A toy robot's wheel is a hub with a rubber tyre, carried only by its gearmotor's shaft. The hub must grip the shaft, drive the tyre, and stay on when a child pulls at it.

Positions are from the wheel's middle plane, outboard positive.

- Shaft: 3 mm steel, 2.5 across its flat, ending at +3.3. The motor's clamp ends at −4.6.
- A fixed post faces the wheel's centre at +4.8.
- Tyre: 7 wide, relaxed bore radius 13.2. An inner groove, 2.4 wide at the middle plane, reaches radius 14.5 and is crossed by six keys, each 3 wide, at equal spacing.
- Torque: 0.03 N m at stall.
- Radial load: 45 N when the robot is pressed down.
- Fitted by hand press, without adhesive.
- Quantity: 40,000 a year.

Acetal suits a press fit, since it stretches without cracking. The D-shaped bore is 0.08 mm under the shaft's size and 6.8 mm deep. At stall the flat carries 30 N mm / 0.75 mm = 40 N on half its width, about 5 MPa.

The bore is blind. Its 1 mm end cap stops on the shaft and so sets the wheel's position. The cap also stands out to +4.3, 0.5 mm short of the fixed post, so the wheel cannot work its way off.

The rim has a radius of 13.5 mm, which stretches the tyre slightly. A ridge 1 mm high fills the tyre's groove and holds it sideways, and six notches in the ridge take its keys. A 1.8 mm web with six round holes joins rim and boss.

The mould parts in the middle plane, with a D-shaped pin for the bore. The gate is on the ridge, where the tyre hides it.

The part in OpenSCAD (millimetres):

```openscad
// Wheel hub.

$fn = 96;

lead_in = 0.4;
wheel_w = 7;
wheel_x = 38;
rim_r = 13.5;
ridge_h = 1;
ridge_w = 2.4;
hub_cap = 1;  // closes the bore, and stops on the shaft's end
hub_d = 6;
hub_grip = 0.08;
tyre_keys = 6;
tyre_key_w = 3;
motor_x = 32;
shaft_d = 3;
shaft_flat = 2.5;
shaft_l = 9.3;
eps = 0.01;

module d_section(less = 0) {
    difference() {
        circle(d = shaft_d - less);
        translate([shaft_flat - shaft_d / 2 - less / 2, -shaft_d / 2])
            square(shaft_d);
    }
}

module hub() {
    half = wheel_w / 2;
    web = 0.9;
    inner = rim_r - 1.5;
    shaft_end = motor_x + shaft_l - wheel_x;
    top = shaft_end + hub_cap;
    side = [
        [0, half], [hub_d / 2, half], [hub_d / 2 + 0.1, web],
        [inner - 0.1, web], [inner, half], [rim_r - lead_in, half],
        [rim_r, half - lead_in], [rim_r, ridge_w / 2],
        [rim_r + ridge_h, ridge_w / 2 - 0.2]
    ];

    difference() {
        rotate_extrude()
            polygon([
                for (p = side) [p[0], -p[1]],
                for (i = [len(side) - 1 : -1 : 1]) side[i],
                [hub_d / 2 - 1, top],
                [0, top]
            ]);

        for (i = [0 : 5])
            rotate([0, 0, i * 60])
                translate([(inner + hub_d / 2) / 2, 0, 0])
                    cylinder(r = 2.4, h = wheel_w, center = true);

        // notches that drive the tyre
        for (i = [0 : tyre_keys - 1])
            rotate([0, 0, (i + 0.5) * 360 / tyre_keys])
                translate([rim_r + ridge_h, 0, 0])
                    cube([2 * ridge_h, tyre_key_w, ridge_w + 0.1], center = true);

        translate([0, 0, -half - eps])
            linear_extrude(half + shaft_end + eps)
                d_section(hub_grip);

        translate([0, 0, -half - eps])
            cylinder(r1 = shaft_d / 2 + lead_in + eps, r2 = shaft_d / 2 - 0.6, h = 1 + eps);
    }
}

hub();
```
